A magnetic drill's electrics sit in a cast box that is open on one side. This part closes it and carries what the box has no room for elsewhere. Datum: middle of the four fixing threads; x across, z up.
- Opening: x −47.5 to 48, z −70 to 70.5, corner radii 2, 15, 10 and 2 mm from lower left, anticlockwise. The rim ends at x 52, its edge rounded by 1.5 mm.
- Threads: M3 at x ±45, z ±45, on bosses inside the opening.
- A circuit board, 76 × 60 mm, with M3 holes 67 × 51 mm apart, stands clear of the wall.
- Two M16 cable glands for cords that hang down outside, with nuts 24 mm across flats.
- One push-to-reset breaker for a 16 mm hole, its face 19 mm across.
- It must take an earth connection and stand cutting fluid.
- 3,000 a year.

Everything hangs on one flat sheet, so the controls are built at the bench and go in together. It is 1.5 mm steel, laser cut and zinc plated; steel lets an earth tab be welded on. There are no bends.

The outline follows the opening and laps it by 2.5 mm all round, which ends at x 50.5, where the rim's rounding begins. Four 3.4 mm holes take the M3 screws.

The board goes high, its middle at z 27, on standoffs clinched into four 4.2 mm holes. Its lower edge is then at z −3, clear above the breaker's hole at z −27. The glands sit lowest, at x ±20, z −45, where the cords leave. At 40 mm apart their nuts leave about 12 mm between corners, and the breaker's face stays clear of them.

The part in CadQuery (millimetres):

```python
"""Rear panel, drawn flat about the brief's datum: y here is the brief's z, and z is the sheet's thickness."""

import cadquery as cq


def four(x, y):
    return [(x, y), (-x, y), (-x, -y), (x, -y)]


PANEL_T = 1.5
ROOM_FRONT = 66.5
ROOM_REAR = 162
ROOM_BOTTOM = 48
ROOM_TOP = 188.5
REAR_X, REAR_Z, REAR_LAP, REAR_SCREWS = 114, 118, 2.5, four(45, 45)
BOARD_UP = 27
BOARD_SCREWS = four(33.5, 25.5)
GLANDS = [(-20, -45), (20, -45)]
BREAKER_AT = (0, -27)
BREAKER_D = 16
STANDOFFS = [(x, z + BOARD_UP) for x, z in BOARD_SCREWS]

x0, x1 = ROOM_FRONT - REAR_LAP, ROOM_REAR + REAR_LAP
z0, z1 = ROOM_BOTTOM - REAR_LAP, ROOM_TOP + REAR_LAP

panel = (
    cq.Workplane("XY")
    .moveTo((x0 + x1) / 2 - REAR_X, (z0 + z1) / 2 - REAR_Z)
    .rect(x1 - x0, z1 - z0)
    .extrude(PANEL_T)
    .edges("|Z and <X").fillet(2 + REAR_LAP)
    .edges("|Z and >X and <Y").fillet(15 + REAR_LAP)
    .edges("|Z and >X and >Y").fillet(10 + REAR_LAP)
)

for spots, d in (REAR_SCREWS, 3.4), (STANDOFFS, 4.2), (GLANDS, 16.2), ([BREAKER_AT], BREAKER_D):
    panel = panel.cut(cq.Workplane("XY").pushPoints(spots).circle(d / 2).extrude(PANEL_T))

result = panel
```
